- Lever and body of a pipe wrench, 50,000 a year; light, and must survive drops.
- Datum: grip end, on the centre line; x toward the jaws, y toward the mouth.
- Moving jaw: flat shank, 19 × 11.5 mm, axis through P (174.7, −25.5), leaning 1.5° rearward. It rocks 4° forward and 2° back near P; its tail reaches 65 mm below P.
- Nut, 24 × 14 mm, just below P: thumb access; pulls toward the jaws with 30 kN.
- At full rock the shank presses forward with up to 50 kN through an 8 mm wide plate, 28 to 33 mm above P.
- Centring guide: strap beside the shank, 16.5 mm above P; behind it a coil spring, 6.5 × 7.5 mm.
- Fixed jaw: flat seat from (206.7, 14), tilted 8°. Keel 8 × 9.7 mm, round rear end centred 14 mm back; 36 kN rearward. Cross pin, 4 mm, 5 mm below the seat and 8.7 mm back.
- Proof load: 5.5 kN at x = 68.

The body needs a light beam and an awkward internal passage, so it is a ductile iron sand casting. Ductile iron stands drops better than grey, and one core forms the passage, strap recess and spring pocket.

The grip is an I-beam about 22 mm deep with a 5 mm web, because the metal works hardest in the flanges. It parts in the middle plane with 2° draft. Toward the housing it thickens, as the bending moment grows.

The passage is 12.5 mm wide, 0.5 mm clear each side of the shank. Its front wall has two lands parallel to the fully rocked shank, with a relief between them for the guide's spring.

The working faces are machined: the two under the pin's heads, the seat, an 8.2 × 10.5 mm slot whose round end stops the keel, the 4.1 mm pin hole, and a 15 mm nut window. The window tilts 3° so that the loaded nut can lie flat. Paint protects the rest.

The part in CadQuery (millimetres):

```python
"""Handle."""

import cadquery as cq
from math import atan2, copysign, degrees, radians, tan

END_R, CAST_DRAFT, EDGE_R = 11, 2, 3
OUTLINE = [(0, 11.2, 10.9), (0, -11.2, 10.9), (55, -10.8, 900),  # end and rear flange
           (134.3, -11.2, 12), (152, -25, 7), (160.8, -25, 4), (160.5, -14, 3), (174.8, -14, 3),  # lugs and nut window
           (175.4, -38.4, 6), (190.7, -50.3, 9), (205.7, -42, 11), (211.7, -5, 10), (209, 14.4, 3.6),  # hump, and stock on the seat
           (186, 12.7, 200), (130, 11.5, 900), (45, 10.1, 600)]  # front flange
CROWN = [(-5, 7, 7), (20, 7.1, 7.1), (60, 8, 8.1), (100, 9.2, 9.5), (140, 10.5, 11.5), (165, 11.2, 12.6), (180, 11.4, 12.9), (198, 11.4, 12.8), (220, 11.1, 12)]
HUMP_DROP = 7
CHANNEL = [(END_R, -8.3, 8.3, 2.5), (30, -8.2, 7.9, 2.5), (60, -8, 7.6, 2.5), (100, -8.2, 8.1, 2.5), (140, -8.3, 9, 2.5),
           (165, -8.3, 9.5, 2.8), (180, -8.2, 9.8, 4.3), (190, -8, 10.1, 6.7), (200, -8, 10.5, 10.4)]
SIDE = [(0, 5.5, 10.4), (-5, 7.1, 10.8), (-11, 10.5, 11.5), (-17, 11.8, 11.9), (-25, 11.9, 11.9), (-33, 11.9, 11.9), (-42, 11.9, 11.9)]
RIB_X, BAND_X, LIP = 178.6, 203, 5
BAND = [(193.9, 12.5, 2.5), (202.2, -42.5, 1.6), (205, -41, 1.6), (211.1, -5, 10), (208.5, 13.6, 2.5)]
BAND_Z = 12.7
HANG_X, HANG_L, HANG_W = 14.5, 14, 8
SEAT_ANGLE = 8
SEAT = cq.Location((206.7, 14, 0), (0, 0, 1), SEAT_ANGLE)
PIN_AT = (-5, -8.7)
PIN_HOLE = 4.1
SLOT_T, SLOT_DEPTH, SLOT_END, SLOT_CHAMFER = 8.2, 10.5, -14, 0.5  # its round end is a shoulder, square to the seat
SHANK_ANGLE = -1.5
SHANK = cq.Location((174.7, -25.5, 0), (0, 0, 1), SHANK_ANGLE)
THREAD_D = 19
NUT_D = 24
WINDOW_FROM, WINDOW_TO, WINDOW_Y, WINDOW_R, WINDOW_TILT = -14.25, 0.75, 12.4, 3, 3
WINDOW = SHANK * cq.Location((0, 0, 0), (0, 0, 1), WINDOW_TILT)  # within 1° of square to the fully rocked shank; the thread's play lets the loaded nut lie flat
PASSAGE_T = 12.5
PASSAGE = [(-1.5, 13.6, 3), (-45, 12.5, 3), (-45, -11.4, 3), (0, -10.2, 50), (50, -10.9, 3),  # lug gap and rear wall
           (50, 14.4, 3), (36, 14, 3), (33, 12.8, 2), (28, 12.45, 1.5),  # the shoulder's land, parallel to the biting shank
           (27.1, 12.8, 2), (8, 12.8, 3), (4.8, 10.85, 2), (0.9, 10.55, 1.2)]  # relief for the tongue, and the throat's land
STRIP_T = 0.8
GUIDE_Y = THREAD_D / 2 + 0.1
STRAP_X = 16.5
RECESS = [(-5.5, -11.2, 1.5), (6.1, -11.2, 1.5), (5.2, 12.3, 1.5), (-5.2, 12.3, 1.5)]  # about the strap's middle
RECESS_Z, POCKET_D = 7.9, 7.5
WELL, WELL_Z = (-7.8, -12.7, 10, -5), 5.6  # two corners of the pad's well, about the strap's middle
COIL_FITTED = 7.5


def box_corners(x0, y0, x1, y1, radius):
    return [(x0, y0, radius), (x1, y0, radius), (x1, y1, radius), (x0, y1, radius)]


def drafted(corners, height, angle, radius=0):
    """A block on the parting, with drafted walls and its top edges rounded.

    The corners (x, y, radius) run counterclockwise.
    """
    inset = height * tan(radians(angle))
    up = cq.Vector(0, 0, height)
    points = [cq.Vector(x, y, 0) for x, y, _ in corners]
    walls, slants = [], []
    for i, (p, (_, _, r)) in enumerate(zip(points, corners)):
        before = (p - points[i - 1]).normalized()
        after = (points[(i + 1) % len(points)] - p).normalized()
        turn = atan2(before.cross(after).z, before.dot(after))
        setback = r * tan(abs(turn) / 2)
        start, end = p - before * setback, p + after * setback
        start_top = start + cq.Vector(-before.y * inset, before.x * inset, height)
        end_top = end + cq.Vector(-after.y * inset, after.x * inset, height)
        centre = start + cq.Vector(-before.y, before.x, 0) * copysign(r, turn)
        # round corner
        sector = cq.Solid.revolve(
            cq.Wire.makePolygon([start, start_top, centre + up, centre], close=True),
            [],
            degrees(abs(turn)),
            centre,
            centre + cq.Vector(0, 0, copysign(1, turn)),
        )
        walls.append(cq.Workplane(obj=sector).faces("%CONE").val())
        slants.append((start, start_top, end, end_top))
    for (_, _, a, a_top), (b, b_top, _, _) in zip(slants, slants[1:] + slants[:1]):
        # flat wall between two corners
        walls.append(cq.Face.makeFromWires(cq.Wire.makePolygon([a, b, b_top, a_top], close=True)))
    caps = []
    for z in (0, height):
        rim = [e for wall in walls for e in wall.Edges() if abs(e.Center().z - z) < 1e-5]
        caps.append(cq.Face.makeFromWires(cq.Wire.assembleEdges(rim)))
    block = cq.Workplane(obj=cq.Solid.makeSolid(cq.Shell.makeShell(walls + caps)))
    return block.faces(">Z").edges().fillet(radius) if radius else block


def whole(half):
    """Both sides of the parting."""
    return half.union(half.mirror("XY"))


def placed(part, location):
    return cq.Workplane(obj=part.val().moved(location))


def crown(x):
    """The casting's half thickness at x, on the front and the rear flange."""
    a, b = next((a, b) for a, b in zip(CROWN, CROWN[1:]) if x <= b[0])
    return [u + (v - u) * (x - a[0]) / (b[0] - a[0]) for u, v in zip(a[1:], b[1:])]


def crown_section(x, front, rear):
    """The casting's side across x: nearly flat, and falling away over the hump."""
    return (
        cq.Workplane("YZ", origin=(x, 0, 0))
        .bezier([(20, front), (5, front), (-5, rear), (-20, rear), (-33, rear), (-42, rear), (-54, rear - HUMP_DROP * x / CROWN[-1][0])])
        .lineTo(-54, -1)
        .lineTo(20, -1)
        .close()
        .val()
    )


def lip(u, top, floor, side):
    """The curve of a rounded lip, from its top to the floor."""
    return [(u, top + 0.3), (u + 3.2 * side, top - 0.2), (u + 1.8 * side, floor), (u + LIP * side, floor)]


def trough(plane, a, b):
    """The section of a recess between two rounded lips (place, top, floor)."""
    left, right = lip(*a, 1), lip(*b, -1)
    return (
        plane.bezier(left)
        .lineTo(*right[-1])
        .bezier(right[::-1])
        .lineTo(b[0], 16)
        .lineTo(a[0], 16)
        .close()
        .val()
    )


def keel_slot(width, depth, taper=0):
    """The keel's slot, down from the seat: round at the rear and open to the front."""
    slot = cq.Workplane("ZY").slot2D(-2 * SLOT_END + width, width, 90).extrude(depth, taper=taper)
    return placed(slot, SEAT)


def handle_casting():
    """The handle's outside as cast, above the parting."""
    channel = [trough(cq.Workplane("YZ", origin=(x, 0, 0)), (a, (crown(x)[0] + 3 * crown(x)[1]) / 4, floor), (b, crown(x)[0], floor))
               for x, a, b, floor in CHANNEL]
    side = [trough(cq.Workplane("XZ", origin=(0, y, 0)), (RIB_X, crown(RIB_X)[1] - 0.1, a), (BAND_X - y * tan(radians(SEAT_ANGLE)), BAND_Z, b))
            for y, a, b in SIDE]

    # The channel's round end
    x, _, b, floor = CHANNEL[0]
    channel_end = (
        cq.Workplane("YZ", origin=(x, 0, 0))
        .bezier(lip(b, crown(x)[0], floor, -1))
        .lineTo(0, floor)
        .lineTo(0, 16)
        .lineTo(b, 16)
        .close()
        .revolve(180, (0, 0, 0), (0, 1, 0))
    )

    band_top = (
        cq.Workplane("YZ")
        .polyline([(20, 0), (20, BAND_Z), (-35, BAND_Z), (-46, BAND_Z / 2), (-46, 0)])
        .close()
        .extrude(CROWN[-1][0])
        .edges(cq.selectors.NearestToPointSelector((CROWN[-1][0] / 2, -35, BAND_Z)))
        .fillet(25)
    )
    band = (
        drafted(BAND, 7, 6)
        .translate((0, 0, BAND_Z - 6))
        .intersect(band_top)
        .edges()
        .filter(lambda e: e.BoundingBox().zmin > BAND_Z - 5.5)
        .fillet(1)
    )

    hang_hole = cq.Workplane("XY").center(HANG_X, 0).slot2D(HANG_L, HANG_W).extrude(6, taper=-8)
    return (
        drafted(OUTLINE, 14, CAST_DRAFT)
        .intersect(cq.Workplane(obj=cq.Solid.makeLoft([crown_section(*row) for row in CROWN])))
        .faces(">Z")
        .edges()
        .fillet(EDGE_R)
        .cut(cq.Workplane(obj=cq.Solid.makeLoft(channel)))
        .cut(channel_end)
        .cut(cq.Workplane(obj=cq.Solid.makeLoft(side)))
        .union(band)
        .cut(hang_hole)
    )


def handle_core():
    """The passage, with the strap's recess, the pad's well and the coil spring's pocket."""
    recess = drafted(RECESS, RECESS_Z, CAST_DRAFT, 1).mirror("XY")
    well = whole(drafted(box_corners(*WELL, 1.5), WELL_Z, CAST_DRAFT, 1))
    pocket = cq.Workplane("XZ", origin=(STRAP_X, -GUIDE_Y - STRIP_T, 0)).circle(POCKET_D / 2).extrude(COIL_FITTED)
    core = (
        whole(drafted(PASSAGE, PASSAGE_T / 2, 1, 1.5))
        .union(recess.translate((STRAP_X, 0, 0)))
        .union(well.translate((STRAP_X, 0, 0)))
        .union(pocket)
    )
    return placed(core, SHANK)


heel_seat = cq.Workplane("XY").box(10, 60, 30, centered=(False, True, True))
pin_hole = cq.Workplane("XY").center(*PIN_AT).circle(PIN_HOLE / 2).extrude(30, both=True)
nut_window = (
    cq.Workplane("XY")
    .box(WINDOW_TO - WINDOW_FROM, WINDOW_Y + NUT_D, 2 * NUT_D, centered=(False, False, True))
    .edges("|Z")
    .fillet(WINDOW_R)
    .translate((WINDOW_FROM, -NUT_D, 0))
)

result = (
    whole(handle_casting())
    .cut(handle_core())
    .cut(placed(heel_seat, SEAT))
    .cut(keel_slot(SLOT_T, SLOT_DEPTH))
    .cut(keel_slot(SLOT_T + 2 * SLOT_CHAMFER, SLOT_CHAMFER, taper=45))
    .cut(placed(pin_hole, SEAT))
    .cut(placed(nut_window, WINDOW))
)
```
